In a hand controller, this lever turns a potentiometer as the user tilts the head, and a spring on it carries most of the head's weight.

Datum: the potentiometer's shaft, 6.35 mm with a flat at 5.5 mm. Seen from the collar's side, the flat faces 115° clockwise from the direction of the link pin. That pin is an M3 screw, 22.5 mm from the shaft, locked by a hexagon spacer 5.5 mm across flats; it carries up to 11 N. A 12.7 mm shaft collar bears on one face, and a 14 mm nylon arbor is pressed on the other with 25 N.

The spring's end is 1.1 mm wire, parallel to the shaft, 8.7 mm from it on the line to the pin. It gives 110 N mm when level and 0.8 more a degree, over some 50° either way. Between arbor and link there are 8 mm, of which the spacer takes 4. Any play on the shaft shows as a wrong reading. We make 400 a year.

Spring and link both act on the lever itself, so the flat only has to turn the potentiometer. What matters there is play. The flatted bore is cut 0.25 mm large, with three small crush ribs that bite 0.04 mm: two at the ends of the flat and one opposite. They take up the play without a reamed or broached fit.

I choose 4 mm acetal, cut by laser. It is tough enough for ribs that are pressed on and for a wire end that works in its hole, and 4 mm fills the room beside the spacer.

The outline is two circles and their tangents. The hub is 13 mm across, so the collar bears on its full face. The tip is 9 mm across, which carries the hexagon spacer. The wire's eye is 3 mm and leaves 3.9 mm of material to the bore. At level the wire pushes with 110 / 8.7 = 13 N.

The model, in FreeCAD:

```python
"""Sensor crank."""

import math
import FreeCAD as App
import Part
from FreeCAD import Vector

HORN = 4  # white acetal
PLAY = 0.25  # of a laser-cut slot
RIB, RIB_BITE = 0.5, 0.04  # crush ribs take the play out of a flatted bore
HOLE = 3.2  # for the M3 link pin
POT_SHAFT = 6.35
POT_FLAT = 5.5
FLAT_AHEAD = 25  # the flat is turned this far toward the potentiometer's terminals, so that the head meets the table before the potentiometer its stop
ELBOW_WIRE = 1.1
ELBOW_COIL = 16.5
COIL_RUN = 1
COIL_BEND = 1.5
CRANK_EYE = 3
CRANK = 22.5
CRANK_HUB = 6.5
CRANK_TIP = 4.5


def polar(radius, degrees):
    return radius * math.cos(math.radians(degrees)), radius * math.sin(math.radians(degrees))


def flatted_outline(play=0.0):
    """1/4 inch potentiometer shaft with its flat toward -y."""
    radius = (POT_SHAFT + play) / 2
    flat = POT_SHAFT / 2 - POT_FLAT - play / 2
    half = math.sqrt(radius**2 - flat**2)
    right, left = Vector(half, flat, 0), Vector(-half, flat, 0)
    arc = Part.Arc(right, Vector(0, radius, 0), left)
    return Part.Face(Part.Wire([arc.toShape(), Part.makeLine(left, right)]))


def flatted_bore():
    """A push fit on that shaft: two ribs bear on the ends of its flat, and one opposite."""
    flat = POT_SHAFT / 2 - POT_FLAT
    bore = flatted_outline(PLAY).extrude(Vector(0, 0, HORN))
    places = [(0, POT_SHAFT / 2 + RIB - RIB_BITE), *((side * 1.6, flat - RIB + RIB_BITE) for side in (-1, 1))]
    return bore.cut([Part.makeCylinder(RIB, HORN, Vector(x, y, 0)) for x, y in places])


def lever_outline(hub, long, tip):
    """Two circles and their tangents, along +y."""
    lean = math.degrees(math.asin((hub - tip) / long))
    (a, b), (c, d) = polar(hub, lean), polar(tip, lean)
    hub_left, hub_right = Vector(-a, b, 0), Vector(a, b, 0)
    tip_left, tip_right = Vector(-c, long + d, 0), Vector(c, long + d, 0)
    return Part.Face(Part.Wire([
        Part.Arc(hub_left, Vector(0, -hub, 0), hub_right).toShape(),
        Part.makeLine(hub_right, tip_right),
        Part.Arc(tip_right, Vector(0, long + tip, 0), tip_left).toShape(),
        Part.makeLine(tip_left, hub_left),
    ]))


def stub_radius(wire, coil):
    """How far from the axis a balance spring's moving end stands."""
    return math.hypot(coil / 2, COIL_RUN + COIL_BEND * wire)


CRANK_EYE_AT = Vector(0, stub_radius(ELBOW_WIRE, ELBOW_COIL), 0)

part = lever_outline(CRANK_HUB, CRANK, CRANK_TIP).extrude(Vector(0, 0, HORN))
part = part.cut(flatted_bore().rotated(Vector(0, 0, 0), Vector(0, 0, 1), 90 - FLAT_AHEAD))
part = part.cut(Part.makeCylinder(HOLE / 2, HORN, Vector(0, CRANK, 0)))
part = part.cut(Part.makeCylinder(CRANK_EYE / 2, HORN, CRANK_EYE_AT))  # for the balance spring

result = part.removeSplitter()
Part.show(result)
```
